A washing robot trails its water hose from an arm that swings about an upright axis on its deck. Design the arm itself.

Heights are from the hub's underside, distances from the swivel axis.
- The arm is welded to an aluminium hub, 26 mm in diameter, up to 36 mm high.
- A stop block, 8 mm wide and 40 mm long, is welded under the arm from 16 mm outwards. Its top is 5 mm high.
- The hose, 13 mm thick, starts outwards at a height of 50.5 mm. Its stiff end reaches to 72 mm. From there the arm must take it in, guide it and release it at the outer end.
- The hose's nut, 17 mm across flats, must pass through.
- The robot's tail reaches 610 mm from the axis; the hose must leave beyond it.
- 100 N downwards at the outer end.
- Outdoors, wet. 150 a year.

The hose wants a closed path and the load wants a stiff section, so one square tube does both. The nut measures 19.6 mm over its corners; a 25 × 25 × 2 mm tube is 21 mm inside and lets it through. Square tube also gives the stop block a flat underside to be welded to.

The tip lies 645 mm from the axis, 35 mm past the tail. The inner end is coped to the 26 mm hub for a close weld.

The hose dives in through a slot in the top wall, from 78 to 222 mm out. That is long enough for a gentle bend and begins just past the stiff end. It is 19 mm wide, which leaves room for an edge trim beside the nut. Its corners are rounded to 5 mm.

The slot makes the weakest section. There 100 N × 562 mm meet about 645 mm³, or 87 MPa. That is little for 6061-T6, and even metal softened by the stop block's weld, which ends 22 mm before the slot, yields only at about 100 MPa. The tube is sawn and milled, and needs no coating.

The model, in build123d:

```python
"""Boom. x runs outwards from the swivel axis; z = 0 is the tube's middle, 17.5 mm above the hub's underside."""

from build123d import *

HUB_D = 26
BOOM = 25
BOOM_WALL = 2
BOOM_L = 645
BOOM_SLOT_FROM, BOOM_SLOT_TO, BOOM_SLOT_W, BOOM_SLOT_R = 78, 222, 19, 5
BOOM_START = 6


def boom_slot(grow):
    with BuildSketch() as slot, Locations(((BOOM_SLOT_FROM + BOOM_SLOT_TO) / 2, 0)):
        RectangleRounded(BOOM_SLOT_TO - BOOM_SLOT_FROM + 2 * grow, BOOM_SLOT_W + 2 * grow, BOOM_SLOT_R + grow)
    return slot.sketch


with BuildPart() as boom:
    with BuildSketch(Plane.YZ.offset(BOOM_START)):
        Rectangle(BOOM, BOOM)
        Rectangle(BOOM - 2 * BOOM_WALL, BOOM - 2 * BOOM_WALL, mode=Mode.SUBTRACT)
    extrude(amount=BOOM_L - BOOM_START)
    Hole(HUB_D / 2)  # coped to the hub
    extrude(boom_slot(0), BOOM, mode=Mode.SUBTRACT)

result = boom.part
```
